On a mitre saw, a sliding support at each side carries the end of the board. This part stands on the support so that repeated pieces come out the same length.

- The support's top is flat and 34 mm wide along the board. It has two holes, 8.5 mm across and 11 deep, 15 mm apart along the board. Datum: the point midway between them.
- The support's front edge is 13 mm in front of the datum; do not overhang it.
- The board's end arrives from either side, lying on the support, and is pushed up by hand with up to 50 N.
- The user pulls the part out by hand, without tools, when a wide board has to pass.
- Wood dust, knocks, site temperatures.
- Two per saw, 40,000 a year.

The part has to locate in two holes, take a push from either side and lift out. That suits one moulding in PA6-GF30, which stands knocks, with no separate pins.

Two pegs, 8.1 mm at the root and 10.5 long, drop into the 8.5 mm holes. They taper slightly, so they start easily and pull out by hand. Each is cored 4 mm from above to keep its wall near 2 mm. The pair still has about 78 mm² in shear, under 1 MPa at 50 N.

Above them stands an open channel 48 mm high: a 3 mm floor, a back wall and two side cheeks. The board meets a cheek, and the back wall and floor hold that cheek along two edges. The cheeks slope back toward the top, where little load arrives. At 30 mm along the board and 11 mm ahead of the datum, the part stays on the support. Everything draws straight up and down, so the mould needs no slide.

The part in CadQuery (millimetres):

```python
"""Length stop.

x points to the front, y along the board and z up. The origin lies on the support's top,
1 mm in front of the datum midway between the two holes.
"""

import cadquery as cq

STOP_PEGS, PEG_D, PEG_L = [(-1, s * 7.5) for s in (-1, 1)], 8.1, 10.5  # the length stop pulls out for wide boards


def rounded(width, height, r):
    return cq.Sketch().rect(width, height).vertices().fillet(r)


def downward(z):
    """A workplane at height z that faces down."""
    return cq.Workplane(cq.Plane(origin=(0, 0, z), xDir=(1, 0, 0), normal=(0, 0, -1)))


def make_length_stop():
    body = (
        cq.Workplane("XY", origin=(-0.5, 0, 0))
        .placeSketch(rounded(21, 30, 2))
        .extrude(48, taper=1)
    )
    pocket = (
        cq.Workplane("XY", origin=(6.1, 0, 3))
        .placeSketch(rounded(27.8, 23.2, 1))
        .extrude(47, taper=-0.6)
    )
    slope = (
        cq.Workplane("XZ")
        .polyline([(11, 9), (11, 50), (-4, 50)])
        .close()
        .extrude(30, both=True)
    )
    pegs = (
        downward(0)
        .pushPoints(STOP_PEGS)
        .circle(PEG_D / 2)
        .extrude(PEG_L, taper=0.6)
        .faces("<Z")
        .edges()
        .fillet(1)
    )
    bores = downward(3).pushPoints(STOP_PEGS).circle(2).extrude(PEG_L + 0.5, taper=1)
    return body.cut(pocket).cut(slope).union(pegs).cut(bores)


result = make_length_stop()
```
